A robot's upper arm swings in a forked shoulder. A gear carries one side, and this part carries the other while the cables run through it. Heights are from the arm's machined side face, outward.

- Arm: an 82 mm bore in that face, and M4 threads at six of seven equal places on a 91 mm circle.
- Bearing in the shoulder's cheek: 100 × 125 × 13 mm, from 4 to 17 mm. It must be held on the part.
- The gear on the far side sets the axis; the arm's bore may be slightly off it.
- Inside, the motor's plug sockets reach 36.4 mm from the axis and must stay accessible.
- A moving cable coil sweeps past from 20 mm outward. Its end is tied down at the seventh place, with an M3 screw.
- Radial load: up to 2 kN when the arm hits its stop.
- 500 a year.

The part is a short hollow journal. I turn it from C45 and grind the 100 mm seat, 0.02 mm over size, so that the bearing's inner ring is a light press fit. A lip, 104 mm across, holds the ring at 17 mm; the whole ends at 19.5 mm, just under the sweeping coil.

The bore is 78 mm, which clears the sockets by 2.6 mm. This leaves 11 mm of wall for the screws.

Gear and bearing already fix the axis, so a tight pilot would force a third centre on it. The pilot is therefore 0.4 mm loose in the arm's bore, and the screws are tightened once the bearing has centred the part. Friction then carries the load: six M4 at 3.1 kN hold 6 × 3,100 × 0.15 = 2.8 kN, against 2.

The screw heads are sunk 2.4 mm and the mouth is chamfered, so nothing catches the cables. The seventh place has a sunk flat with an M3 thread.

The part in CadQuery (millimetres):

```python
"""J2 trunnion."""

import math
import cadquery as cq


def ring(pcd, count, start=0):
    """Points of a bolt circle."""
    turns = [math.radians(start + 360 * k / count) for k in range(count)]
    return [(pcd / 2 * math.cos(a), pcd / 2 * math.sin(a)) for a in turns]


LEAD_IN = 0.5
PRESS = 0.02  # on the diameter of the ground bearing journal
DRILL_POINT = 140
PITCH = {3: 0.5, 4: 0.7, 5: 0.8, 6: 1.0, 8: 1.25}
CLEAR = {3: 3.4, 4: 4.5, 5: 5.5, 6: 6.6, 8: 9, 10: 11}
PILOT_L = 3
D, WIDTH, GAP = 100, 13, 4
PILOT, PCD, M, BORE = 82, 91, 4, 78
TIE = 270
TRUNNION_LIP = 2.5
TRUNNION_PLAY = 0.4  # in its pilot bore: the bearing centres it on the reducer's axis before it is tightened
TIE_SEAT_R, TIE_SEAT_DEPTH = 9, 2


def eased(profile):
    """A (radius, z) profile in which each corner with a third number is chamfered by it."""
    points = []
    for k, (r, z, *size) in enumerate(profile):
        for near in (profile[k - 1], profile[(k + 1) % len(profile)]) if size else ():
            step = size[0] / math.dist(near[:2], (r, z))
            points.append((r + (near[0] - r) * step, z + (near[1] - z) * step))
        if not size:
            points.append((r, z))
    return points


def tapped(at, top, depth, m, run_out=3):
    """The body of a tapped hole: thread, core run-out and drill point."""
    core, end = (m - PITCH[m]) / 2, depth + run_out * PITCH[m]
    point = core / math.tan(math.radians(DRILL_POINT / 2))
    return (
        cq.Workplane("XZ", origin=(*at, top))
        .polyline([(0, 0), (m / 2, 0), (m / 2, -depth), (core, -depth), (core, -end), (0, -end - point)])
        .close()
        .revolve(360, (0, 0), (0, 1))
    )


# Pilot, journal and lip round a bore that the harness passes with its plugs on
top = GAP + WIDTH + TRUNNION_LIP
journal, pilot = (D + PRESS) / 2, (PILOT - TRUNNION_PLAY) / 2
profile = [
    (BORE / 2, -PILOT_L, 0.8),
    (pilot, -PILOT_L, LEAD_IN),
    (pilot, 0),
    (journal, 0, LEAD_IN),
    (journal, top - TRUNNION_LIP),
    (D / 2 + 2, top - TRUNNION_LIP),
    (D / 2 + 2, top, 0.3),
    (BORE / 2, top, 1.5),
]
body = cq.Workplane("XZ").polyline(eased(profile)).close().revolve(360, (0, 0), (0, 1))

# Seven places: the harness tie, then six screws, so that the trunnion fits one way only.
tie, *screws = ring(PCD, 7, TIE)

# The button heads lie sunk, as the harness sweeps over them.
body = (
    body.copyWorkplane(cq.Workplane("XY", origin=(0, 0, top)))
    .pushPoints(screws)
    .cboreHole(CLEAR[M], 2 * M, 0.6 * M)
)

# Tie mount
tie_level = top - TIE_SEAT_DEPTH
tie_seat = cq.Workplane("XY", origin=(*tie, tie_level)).circle(TIE_SEAT_R).extrude(TIE_SEAT_DEPTH)

result = body.cut(tie_seat).cut(tapped(tie, tie_level, 6, 3))
```
